A toy caterpillar's back rises into a hump where two hinged arches meet. This is the front one. Take its lower pivot as datum, with the arch upright: x back, y right, z up, in mm.

It swings about 11° on two fixed pins of 2.5 diameter, free between a collar at y ±13.4 and a head at y ±15.2. The head is formed after this part is fitted; until then the pins are pointed. At x 12, z 18.8 it hinges on the rear arch, which has a notch 10.8 wide with two round stubs, 2.0 diameter and 1.4 long, pointing inward from its sides. The two fold by 25° against each other. The rear arch's skirt, 13.8 half wide, slides inside this part. The arches lean on each other, and the drive has only a few tenths of a newton, so both hinges must turn freely. The joint between the arches should click together by hand. We need 200,000 a year.

Both hinges must run loose, yet go together without loose pieces. At the bottom, each leg ends in a closed ear of 2.8 mm radius with a 2.7 mm hole. The legs of a 1.1 mm ABS shell are springy enough to spread over the pointed pins.

At the top, a tab 10.4 mm wide reaches over the joint and hides it. Under it hang two lugs with 2.2 mm bores, whose mouths are 1.7 mm, 0.3 mm narrower than the stubs, so they click in. The mouths open to the rear: the arches lean on each other and press the stubs away from the opening.

The skin is about 15.5 mm half wide at its fullest, which leaves the skirt some 0.5 mm a side. The front edge leans forward by 21°. It is injection moulded; the core forms the inside, and slides form the ears' holes and the jaws.

The part in build123d (millimetres):

```python
"""Front arch."""

import functools
import math
from bisect import bisect
from itertools import accumulate
from build123d import *

PLAY = 0.2  # on the diameter of a pivot
DRAFT = 1
WALL = 1.1
SKIN_DRAFT = 1.5
BARREL_FORM = (2.3, 4.4)
ARCH_PIN_D = 2.5
FRONT_TILT = 18
ARCH_BASE = -6
FRONT_ARCH = [(-4.5, 14.8, 15.6), (0.3, 15.1, 19), (5.1, 15.5, 21.2), (9.9, 15.4, 22), (14.7, 14.4, 21.2)]
EAR_R = 2.8
FRONT_ARCH_SEAM, FRONT_ARCH_HEM = 10.9, -3.1
FRONT_ARCH_THROAT, FRONT_ARCH_LEAN = 1.5, 21  # where the front edge leaves the ear, and how far it leans forward
HINGE_ON_FRONT = (12, 18.8)
SEAM_KNEE, SEAM_RELIEF = 18.3, 20  # above the hinge both seams are cut back
TAB_W = 10.4
TAB_REACH = 0.8
LUG_R = 2
STUB_D = 2
JAW_BARB, JAW_LAND, JAW_FLARE = 0.3, 1, 25  # the lugs' mouths are so much narrower than the stubs, whatever the fold


def polar(r, angle, about=(0, 0)):
    return (about[0] + r * math.cos(math.radians(angle)), about[1] + r * math.sin(math.radians(angle)))


def slope(angle):
    return math.tan(math.radians(angle))


SIDE = Plane.XZ  # sketches of side views; its normal points to -y, the left


def evenly(points, count):
    """Points at even steps along a fine line."""
    run = [0, *accumulate(math.dist(a, b) for a, b in zip(points, points[1:]))]
    spots = [(bisect(run, s := run[-1] * k / count) - 1, s) for k in range(1, count)]
    between = [tuple(u + (v - u) * (s - run[i]) / (run[i + 1] - run[i]) for u, v in zip(points[i], points[i + 1])) for i, s in spots]
    return [points[0], *between, points[-1]]


def girth(half, high, form, z):
    """A lobe's half width at height z above its base: drafted below, round above."""
    return (half - slope(SKIN_DRAFT) * z) * max(1 - (z / high) ** form[1], 0) ** (1 / form[0])


def flank(half, high, form, count, start=0):
    """A lobe's side up to its crown, as (half width, height)."""
    heights = [high - (high - start) * (1 - k / 300) ** 3 for k in range(301)]
    return evenly([(girth(half, high, form, z), z) for z in heights], count)


@functools.cache
def barrel(rows, base, inset=0):
    """A segment's lobe, lofted along x through hoops."""
    hoops = []
    for (x, half, top), before, after in zip(rows, (rows[0], *rows), (*rows[1:], rows[-1])):
        drop = inset * math.hypot(1, (after[2] - before[2]) / (after[0] - before[0]))  # keeps the wall even where the back slopes
        side = flank(half - inset, top - drop - base, BARREL_FORM, 12)
        line = [(x, -y, base + z) for y, z in side] + [(x, y, base + z) for y, z in side[-2::-1]]
        hoops.append(Wire([Edge.make_spline(line, parameters=list(range(len(line)))), Edge.make_line(line[-1], line[0])]))
    return Solid.make_loft(hoops)


def front_arch_edge(height):
    """The front arch's leaning front edge, at that height."""
    return (FRONT_ARCH_THROAT - (height - EAR_R) * slope(FRONT_ARCH_LEAN), height)


def front_arch_outline(tab=False):
    """Side view of the front arch with its ear; across the tab it reaches over the hinge."""
    knee = (FRONT_ARCH_SEAM - (SEAM_KNEE - FRONT_ARCH_HEM) * slope(DRAFT), SEAM_KNEE)
    if tab:
        knee = polar(TAB_REACH, FRONT_TILT, HINGE_ON_FRONT)
    with BuildSketch() as outline:
        with BuildLine():
            Polyline((0, -EAR_R), (FRONT_ARCH_SEAM, FRONT_ARCH_HEM), knee, polar(7, 90 + SEAM_RELIEF, knee), front_arch_edge(25), front_arch_edge(EAR_R), (0, EAR_R))
            ThreePointArc((0, EAR_R), (-EAR_R, 0), (0, -EAR_R))
        make_face()
    return SIDE * outline.sketch


def front_arch_trim():
    with BuildPart() as trim:
        extrude(front_arch_outline(), 40, both=True)
        extrude(front_arch_outline(tab=True), TAB_W / 2, both=True)
    return trim.part


def jaw_opening():
    """Side view of a lug's bore and its mouth. It opens to the rear: the arches lean on each other, and so press the stubs away from it."""
    half = (STUB_D - JAW_BARB) / 2
    lip = [(0, half), (JAW_LAND, half), polar(LUG_R - JAW_LAND + 0.5, JAW_FLARE, (JAW_LAND, half))]
    with BuildSketch() as opening, Locations(HINGE_ON_FRONT):
        Circle((STUB_D + PLAY) / 2)
        Polygon(*[(a, -b) for a, b in lip], *lip[::-1], align=None)
    return SIDE * opening.sketch


u, w = HINGE_ON_FRONT
with BuildPart() as lugs:
    with BuildSketch(SIDE.offset(TAB_W / 2 - WALL)):
        with BuildLine():
            Polyline((u - LUG_R, w), (u - LUG_R - 0.3, w + 2.2), (u, w + 2.2), (u, w + LUG_R))
            ThreePointArc((u, w + LUG_R), (u + LUG_R, w), (u - LUG_R, w))
        make_face()
    extrude(amount=WALL)
    mirror(about=Plane.XZ)
with BuildPart() as arch:
    add(barrel(tuple(FRONT_ARCH), ARCH_BASE))
    add(front_arch_trim(), mode=Mode.INTERSECT)
    add(barrel(tuple(FRONT_ARCH), ARCH_BASE, WALL), mode=Mode.SUBTRACT)
    add(lugs.part)
    with BuildSketch(SIDE):
        Circle((ARCH_PIN_D + PLAY) / 2)
    extrude(amount=20, both=True, mode=Mode.SUBTRACT)
    extrude(jaw_opening(), TAB_W / 2 + 0.1, both=True, mode=Mode.SUBTRACT)  # the lower jaws spring over the stubs

result = arch.part
```
